This piece stands a thin mast on a bracket at the side of a drone's hub. The mast carries the satellite receiver and compass, so it must neither lean nor turn: a twisted compass flies the aircraft off course.

Datum: the bracket's top face, at the mast's axis.

- Bracket: 2 mm sheet with a 4.5 mm hole on the axis and a 2.2 mm hole 5 mm beside it.
- Mast: solid 5 mm rod, upright, its lower end 18 mm above the datum. It has a 2 mm cross hole 4 mm above that end, at right angles to the line between the bracket's holes.
- Load: 25 N sideways at the antenna, 170 mm up, from a knock in handling.
- Outdoors, in spray drift.
- 400 a year.

A knock bends the joint at the bracket with 25 N × 170 mm = 4.3 N m, so the foot needs a broad base and a long grip on the rod. It is turned from 6061 bar, 15 mm across and 33 mm high, and anodised against the drift.

The rod is bonded 15 mm deep in a 5.1 mm bore. Above 22 mm the outside tapers to 8 mm, which leaves about 1.5 mm of wall at the mouth and eases the step from stiff foot to thin rod.

An M4 screw from below holds the foot down, in a thread 8 mm deep. Bond and screw could both let the compass turn, so each has a pin beside it. One 2 mm hole crosses foot and rod 22 mm up, where the taper starts. Another, 6.2 mm deep and 5 mm off the axis, takes a pin that reaches down into the bracket.

The model, in build123d:

```python
"""Mast foot."""

from build123d import *

GLUE_GAP = 0.1                                  # on the diameter of the rod's bonded seat
PITCH = {2.5: 0.45, 3: 0.5, 4: 0.7, 6: 1}
MAST_D = 5
FOOT_D, FOOT_BARREL, FOOT_H, FOOT_SEAT, FOOT_THREAD = 15, 22, 33, 15, 8
MAST_PIN = 2
MAST_PIN_IN = 4
FOOT_PIN_R = 5
FOOT_PIN_DEPTH = 6.2
UP = (Align.CENTER, Align.CENTER, Align.MIN)
X = Vector(1, 0, 0)
Z = Vector(0, 0, 1)


def facing(at, way):
    return Plane(tuple(at), z_dir=way).location


def rod(points, way, d, length, mode=Mode.ADD):
    with Locations(*[facing(p, way) for p in points]):
        Cylinder(d / 2, length, align=UP, mode=mode)


def drill(points, way, d, depth):
    rod(points, way, d, depth, Mode.SUBTRACT)


def tap(points, way, d, depth):
    """Blind threads, with the tap drill's hole under them."""
    drill(points, way, d, depth)
    drill(points, way, d - PITCH[d], depth + 2 * PITCH[d])


def turn(profile, axis=Axis.Z, mode=Mode.ADD):
    """Revolves (radius, length) points about the X or Z axis."""
    with BuildSketch(Plane.XZ if axis == Axis.Z else Plane.YX) as section:
        Polygon(*profile, align=None)
    revolve(section.sketch, axis, mode=mode)


MAST_FOOT_OUTSIDE = [(FOOT_D / 2 - 0.5, 0), (FOOT_D / 2, 0.5), (FOOT_D / 2, FOOT_BARREL), (MAST_D / 2 + 1.5, FOOT_H)]
FOOT_PIN_Z = FOOT_H - FOOT_SEAT + MAST_PIN_IN

with BuildPart() as foot:
    turn([(0, 0), *MAST_FOOT_OUTSIDE, (0, FOOT_H)])
    tap([(0, 0, 0)], Z, 4, FOOT_THREAD)
    drill([(0, 0, FOOT_H)], -Z, MAST_D + GLUE_GAP, FOOT_SEAT)
    drill([(-FOOT_D, 0, FOOT_PIN_Z)], X, MAST_PIN, 2 * FOOT_D)
    drill([(0, FOOT_PIN_R, 0)], Z, MAST_PIN, FOOT_PIN_DEPTH)

result = foot.part
```
